- Two arms carry a robot's bumper bar from the frame above and behind it; 600 a year.
- Datum: the centre line of the bar's back face, where the arm meets it, 200 mm from the bar's middle. The bar is 30 mm high, 690 long and curved. Distances behind it are measured square to the bar, which here is 7.6 degrees off the direction of travel.
- Frame end: the underside of a steel foot, 34 mm wide and 90 long, lies 180 mm above the datum. Its middle is 103 mm behind.
- In between: the body's lower edge hangs 23 mm above the datum. An insert in the body reaches 27 mm behind the bar's back, from 70 mm above the datum upward.
- Load: 600 N pushes the bar straight back. At the bar's very end this puts 820 N on the nearer arm.
- The arm must not yield, or the bumper ends up on the floor.
- Splash water and disinfectant.

A straight strut from bar to foot, 30 mm deep, would cut into the insert, so the arm is an L: low and level under the body's edge, then upright behind the insert. The level limb is 20 mm high, so it stays 13 mm below that edge. The upright's front face is 88 mm behind the bar, well clear of the insert.

The push bends the upright most where it meets the foot, 180 mm above the bar. With 8 mm plate, 30 mm deep in the direction of the push, the stress is 820 × 180 / (8 × 30² / 6) = 123 MPa. The turn of 7.6 degrees adds up to 820 × 0.133 × 180 / (30 × 8² / 6) = 61 MPa across the plate, so 184 in all. S235 yields at 235.

Laser cutting puts the full depth of the plate nearly in line with the load and needs no bend. The inner and outer corners of the L have 20 mm radii; the inner one spreads the stress at the turn. Both ends are plain edges, welded to bar and foot, and the weldment is powder coated.

The part in CadQuery (millimetres):

```python
"""Bumper arm."""

import cadquery as cq

BUMPER_Z = 35
ARM_BACK = 103
ARM_W = 30
ARM_H = 20
PLATE = 8
BASE_Z = 223

top, front, back = BASE_Z - PLATE - BUMPER_Z, ARM_W / 2 - ARM_BACK, -ARM_W / 2 - ARM_BACK
arm = (
    cq.Workplane("XZ")
    .polyline([(0, -ARM_H / 2), (0, ARM_H / 2), (front, ARM_H / 2), (front, top), (back, top), (back, -ARM_H / 2)])
    .close()
    .extrude(PLATE / 2, both=True)
    .edges("|Y")
    .filter(lambda e: e.Center().x < -1 and e.Center().z < ARM_H)
    .fillet(20)
)

result = arm
```
